Behind the patient's thigh, an exoskeleton needs a stiff half cuff that passes the drive's push to the leg. It seats on a flat bracket beside the thigh, on four M5 threads, 20 mm apart fore and aft and 18 mm along the limb. A matching front half, 4 mm thick, lies over it on the same screws. The inside of its rear wall must stand 72 mm behind the middle of those screws for a slim thigh, and up to 132 mm in steps of 20 for a stout one. A strap buckle is fixed to the rear wall by two 4 mm rivets, 38 mm apart and 71 mm from the bracket's face. The worst push is 623 N, about 76 mm from the seat; a 92 mm wide pad lines the cuff. Quantity: 200 a year.

A single strip of sheet, bent once into a J, gives the flat seat and the rear wall without a joint. It is cut flat with its holes, then shaped over a form. The outer radius of 58 mm follows the thigh and is gentle enough for hard 4 mm sheet.

The flat carries five pairs of 5.5 mm holes at 20 mm pitch. Any two neighbouring pairs fit the bracket, which gives the four settings.

The push bends the seat with 623 × 76 = 47 N m. Across a pair of holes, 65 mm of the 76 mm width remains, and the stress is 273 MPa. That would use up 6061; 7075 yields near 500.

The rear wall rises 80 mm, 9 mm past the rivets. The shell is narrower than the pad, which overhangs both edges by 8 mm and keeps metal off the skin.

At the slim setting the flat reaches 78 mm forward of the middle of the screws, 2 mm past the front half, and square corners could cut a hand there. All four corners of the strip are therefore rounded to 8 mm; the holes stay clear. Its edges are broken by 0.5 mm all round before it is bent.

CAD program (OpenSCAD, mm):

```openscad
// Thigh cuff shell.

$fn = 96;

cuff_x = -20;
cuff_depth = 144;
cuff_width = 140;
cuff_radius = 54;
cuff_screws = [-30, -10];
cuff_plies = 2;
cuff_settings = [0, 20, 40, 60];  // the thigh cuff opens by these, to 204: it is drawn at its smallest
cuff_shell_h = 76;
cuff_shell_corner = 8;  // the flat's free end stands past the front half at the slim setting
cuff_t = 4;
cuff_shell_screw = 9;
buckle_rivets = [7, 19];
screw_clearance = 5.5;  // ISO 273, medium
rivet_d = 4.2;

half = cuff_depth / 2 + cuff_t;
r = cuff_radius + cuff_t;
crown = cuff_depth / 2 - cuff_radius;
tail = crown + cuff_settings[3];
rise = cuff_width / 2 + cuff_plies * cuff_t;
leg = rise + 2;
eps = 0.01;

function bend(radius, steps = 48) = [
    for (i = [0 : steps])
        let (a = -90 + 90 * i / steps)
            [half - r + radius * cos(a), r + radius * sin(a)]
];

// Solid block with the bend at its lower +X edge, open-ended past the sheet.
module block(inset) {
    over = 1 + inset;
    rotate([90, 0, 0])
        linear_extrude(cuff_shell_h + 2 * over, center = true)
            polygon(concat(
                [[-tail - over, inset]],
                bend(r - inset),
                [[half - inset, leg + over], [-tail - over, leg + over]]
            ));
}

// The crown lies on Z = 0 and runs on flat to -X, the leg rises at +X.
module u_band() {
    difference() {
        block(0);
        block(cuff_t);
    }
}

// Strip along X with both corners rounded at its far end.
module strip(start, end) {
    c = cuff_shell_corner;
    hull() {
        translate([start, -cuff_shell_h / 2])
            square([1, cuff_shell_h]);
        for (sy = [-1, 1])
            translate([end - c, sy * (cuff_shell_h / 2 - c)])
                circle(c);
    }
}

module sheet() {
    intersection() {
        u_band();

        // all edges are broken by 0.5 mm before bending
        // free end of the flat
        translate([0, 0, -1])
            rotate([0, 0, 180])
                linear_extrude(leg + 2)
                    strip(-half - 1, tail);

        // top of the wall
        translate([half + 1, 0, 0])
            rotate([0, -90, 0])
                linear_extrude(half + tail + 2)
                    strip(-1, leg);
    }
}

module band_screws() {
    for (x = [cuff_screws[0] - cuff_settings[3] : cuff_settings[1] : cuff_screws[1]], sy = [-1, 1])
        translate([x - cuff_x, sy * cuff_shell_screw, -eps])
            cylinder(d = screw_clearance, h = cuff_t + 2 * eps);
}

module rivet_holes() {
    for (sy = [-1, 1])
        translate([half + eps, sy * buckle_rivets[1], rise - buckle_rivets[0]])
            rotate([0, -90, 0])
                cylinder(d = rivet_d, h = cuff_t + 2 * eps);
}

difference() {
    sheet();
    band_screws();
    rivet_holes();
}
```
